This part carries the left front wheel of a 1.2 kg robot car and steers it. Measure from the kingpin axis at axle height.

- Pivots: a plate 14 mm below and another 10 mm above each hold a 4 mm shoulder screw whose M3 thread reaches 6 mm into your part.
- Axle: 5 mm, level, pointing outward, in two 5 x 10 x 4 bearings. Their outer faces lie 8 mm inboard and 22 mm outboard.
- Steering link: a ball seats 4.5 mm up, at 21 mm forward and 6 mm outward.
- Tie rod: a ball seats 2 mm down, at 27.5 mm forward and 8 mm outward.
- Both balls are 6 mm high and held by M3 screws that reach 6 mm past the seat.

Room: posts inboard leave a 14 mm radius round the kingpin. The tyre's inner face lies 15 mm outward; the wheel is open within 22 mm of the axle.

Loads: 41 N upward at the wheel, 28 mm outward, and 120 N along the link if the servo blocks. We build 2,000 cars a year.

Bearing seats, pivots and a splayed arm in one piece would take many set-ups to machine, so at 2,000 a year it is moulded in 30% glass-filled nylon.

A 14 mm barrel holds the bearings. Six crush ribs in each 10.1 mm seat close to 9.85 mm and centre the 10 mm outer ring, so the seat itself needs no fine tolerance. Between the seats the bore narrows from 8 mm to 6.4 mm at the kingpin, as draft for the two cores.

Pivot bosses taper from 8 mm and end 0.2 mm short of each plate. They take 4 mm brass inserts, since threads in nylon would wear under the kingpins. The upper insert ends 1.3 mm above the axle.

The arm is 4 mm thick and 8 mm wide, thickened to 6.5 mm at the two eyes for full M3 threads. At 14.5 mm from the barrel and 7.5 mm above the arm's middle, 120 N gives 1,740 / 42.7 = 41 MPa of bending and 29 MPa of shear, 64 MPa together. Moist nylon of this grade bears about 100. Sharp corners at the barrel would about double the stress there, to some 130 MPa, so the arm's two sides run into the barrel in 3 mm radii. These keep the rise to about 1.3 times, or 83 MPa. Above and below, the corners stay plain, but there the radii have widened the arm to 12 mm: 1,740 / 96 = 18 MPa of bending and 18 MPa of shear give 36 MPa together, or 72 MPa when doubled.

The part in build123d (millimetres):

```python
"""Left knuckle."""

import math
from build123d import *

TYRE_D = 66
AXLE_Z = TYRE_D / 2
M3 = 3
THREAD_INSERT_D, THREAD_INSERT_L = 4, 6  # heat-set insert M3
DRAFT = 1
BASE_TOP = 19
LEAD_IN = 0.3
KNUCKLE_POST_L = 24
CROSS_BAR_Z = BASE_TOP + KNUCKLE_POST_L
KNUCKLE_PLAY = 0.2
KNUCKLE_UP = CROSS_BAR_Z - KNUCKLE_PLAY - AXLE_Z
KNUCKLE_DOWN = AXLE_Z - BASE_TOP - KNUCKLE_PLAY
KNUCKLE_IN, KNUCKLE_OUT = -8, 22
BARREL_D, BARREL_BORE_D, BARREL_WAIST_D = 14, 8, 6.4
KINGPIN_BOSS_D = 8
ARM_T, ARM_BOSS_D, ARM_BOSS_UP = 4, 7, 4.5
ARM_ROOT_R = 3  # eases the arm's sides into the barrel, where the link bends it most
LINK_EYE = (-21, 6)
TIE_EYE = (-27.5, 8)  # the arm splays outward, so that the inner wheel turns further
BEARING_D = 10
BEARING_W = 4
SEAT_D, SEAT_RIBS, SEAT_RIB_D, SEAT_GRIP = 10.1, 6, 1.2, 0.15  # crush ribs centre the bearing; the axle's head inboard and the wheel's hexagonal hub outboard keep the bearings in
UP = (Align.CENTER, Align.CENTER, Align.MIN)


def turned(*points):
    """A profile of (radius, height), ready to revolve about z."""
    with BuildSketch(Plane.XZ) as sketch:
        with BuildLine():
            Polyline(*points, close=True)
        make_face()
    return sketch.sketch


def knuckle_bore(end):
    """The room in the barrel from the kingpin to one end: a drafted bore and a bearing's ribbed seat."""
    way, seat = math.copysign(1, end), SEAT_D / 2
    floor = end - way * BEARING_W
    profile = turned((0, 0), (BARREL_WAIST_D / 2, 0), (BARREL_BORE_D / 2, floor), (seat, floor), (seat, end - way * LEAD_IN), (seat + LEAD_IN, end), (0, end))
    with BuildPart() as room:
        revolve(Rot(-90, 0, 0) * profile, axis=Axis.Y)
        r, length = SEAT_RIB_D / 2, BEARING_W - LEAD_IN
        with BuildPart(mode=Mode.PRIVATE) as rib:
            with BuildSketch():
                RegularPolygon(r, 6)  # one corner meets the bearing
            extrude(amount=length - 2 * LEAD_IN)
            extrude(rib.faces().sort_by(Axis.Z)[-1], amount=2 * LEAD_IN, taper=25)
        with Locations(Pos(0, floor, 0) * Rot(-90 * way, 0, 0)):
            with PolarLocations((BEARING_D - SEAT_GRIP) / 2 + r, SEAT_RIBS, start_angle=180 / SEAT_RIBS):
                add(rib.part, mode=Mode.SUBTRACT)
    return room.part


hole_d = M3
left = True

with BuildPart() as part:
    with Locations(Pos(0, KNUCKLE_IN, 0) * Rot(-90, 0, 0)):
        Cylinder(BARREL_D / 2, KNUCKLE_OUT - KNUCKLE_IN, align=UP)
    for height in (KNUCKLE_UP, -KNUCKLE_DOWN):
        with BuildSketch():
            Circle(KINGPIN_BOSS_D / 2)
        extrude(amount=height, taper=DRAFT)
    fillet(part.edges().filter_by(GeomType.BSPLINE).filter_by(lambda e: e.length > KINGPIN_BOSS_D * 2), 1)
    for height in (ARM_T / 2, -ARM_T / 2):
        with BuildSketch() as arm:
            SlotCenterPoint((TIE_EYE[0] / 2, TIE_EYE[1] / 2), TIE_EYE, ARM_BOSS_D + 1)
            with Locations((0, (KNUCKLE_IN + KNUCKLE_OUT) / 2)):
                Rectangle(BARREL_D - 0.8, KNUCKLE_OUT - KNUCKLE_IN - 2)  # lies just under the barrel's skin, for the radii to run into
            fillet(arm.vertices().sort_by_distance((-BARREL_D / 2, 2, 0))[:2], ARM_ROOT_R)
        extrude(amount=height, taper=DRAFT)
    with BuildSketch(Plane.XY.offset(ARM_T / 2)):
        SlotCenterPoint(((LINK_EYE[0] + TIE_EYE[0]) / 2, (LINK_EYE[1] + TIE_EYE[1]) / 2), TIE_EYE, ARM_BOSS_D)
    extrude(amount=ARM_BOSS_UP - ARM_T / 2, taper=DRAFT)
    for end in (KNUCKLE_IN, KNUCKLE_OUT):
        add(knuckle_bore(end), mode=Mode.SUBTRACT)
    Cylinder(THREAD_INSERT_D / 2, KNUCKLE_UP, align=UP, mode=Mode.SUBTRACT)  # each kingpin's shoulder seats on a brass insert
    with Locations((0, 0, -KNUCKLE_DOWN)):
        Cylinder(THREAD_INSERT_D / 2, THREAD_INSERT_L + 1, align=UP, mode=Mode.SUBTRACT)
    with Locations(LINK_EYE, TIE_EYE):
        Cylinder(hole_d / 2, 3 * KNUCKLE_DOWN, mode=Mode.SUBTRACT)
    if left:
        mirror(about=Plane.XZ, mode=Mode.REPLACE)

result = part.part
```
